- Seals a pleated filter cassette against the wall of a robot vacuum's dust bin, so that no dust gets round the filter.
- The cassette's sealing face is 64.4 wide and 31.1 high.
- The bin's wall lies parallel to it, 2 mm away; two rails behind the cassette keep that gap. The wall's window is 56 wide and 24 high, centred across the cassette and starting 4 mm above the cassette's lower edge.
- The fan pulls from beyond the window with up to 6,000 Pa.
- The owner lifts the cassette out for cleaning, and the seal must slide down the wall each time without rolling up.
- Fine dust, some damp.
- 100,000 a year, plus those on spare filters.

The suction helps a little: what pulls the cassette toward the wall is the pressure lost across the filter. Only with a clogged filter does that come near 6,000 Pa, which over the window makes about 8 N; a clean one gives much less. The rails, not the suction, keep the seal squeezed. The seal only has to fill the gap softly and follow small errors in two moulded faces.

Closed-cell foam does that and does not soak up damp. I take a 3 mm sheet, which the 2 mm gap squeezes by a third. The frame is bonded to the cassette, so it comes out with the filter and is renewed with it.

Outside it measures 63.4 × 31 mm, just within the cassette's face, so no edge hangs over to catch on the wall. The opening is 56 × 23.5 mm and leaves practically the whole window free. The borders are 3.5 to 4 mm wide, wider than the foam is thick, so they lie flat on the plain wall.

The window is another matter. As the cassette goes in or out, the lower border swells into it by up to 1 mm, and a square edge would then catch on the window's edge and could roll up. So both long edges of the lower border have a bevel of 1.5 × 1.5 mm. Its foot lies 0.5 mm short of the wall, so that the window's edge meets the slope and presses the foam in. The inner bevel runs on round the whole opening, which leaves no square corner at its ends. Squeezed by 1 mm, the borders still bear on the wall over at least 3 mm of their width.

A flat frame like this is cut from sheet with a steel-rule die; the bevels are hot-pressed into the sheet first.

The model, in CadQuery:

```python
"""Filter gasket. x runs across the cassette, whose middle is at x = 96; y runs up from its lower edge, and z from its face toward the bin's wall."""

import cadquery as cq

FOAM = 3  # gaskets, squeezed by a third
BEVEL = 1.5  # lets the window's edge press the lower border in


def box(x0, x1, y0, y1, z0, z1, r):
    return (
        cq.Workplane("XY")
        .box(x1 - x0, y1 - y0, z1 - z0, centered=False)
        .edges("|Z")
        .fillet(r)
        .translate((x0, y0, z0))
    )


gasket = box(64.3, 127.7, 0, 31, 0, FOAM, r=1)
gasket = gasket.cut(box(68, 124, 4, 27.5, 0, FOAM, r=2))
gasket = gasket.edges(
    cq.selectors.BoxSelector((67, 3, FOAM - 1), (125, 28.5, FOAM + 1), boundingbox=True)
).chamfer(BEVEL)  # round the opening
gasket = gasket.cut(
    cq.Workplane("YZ")
    .workplane(offset=60)
    .polyline([(-1, FOAM - BEVEL - 1), (BEVEL + 1, FOAM + 1), (-1, FOAM + 1)])
    .close()
    .extrude(132 - 60)
)  # along the lower edge

result = gasket
```
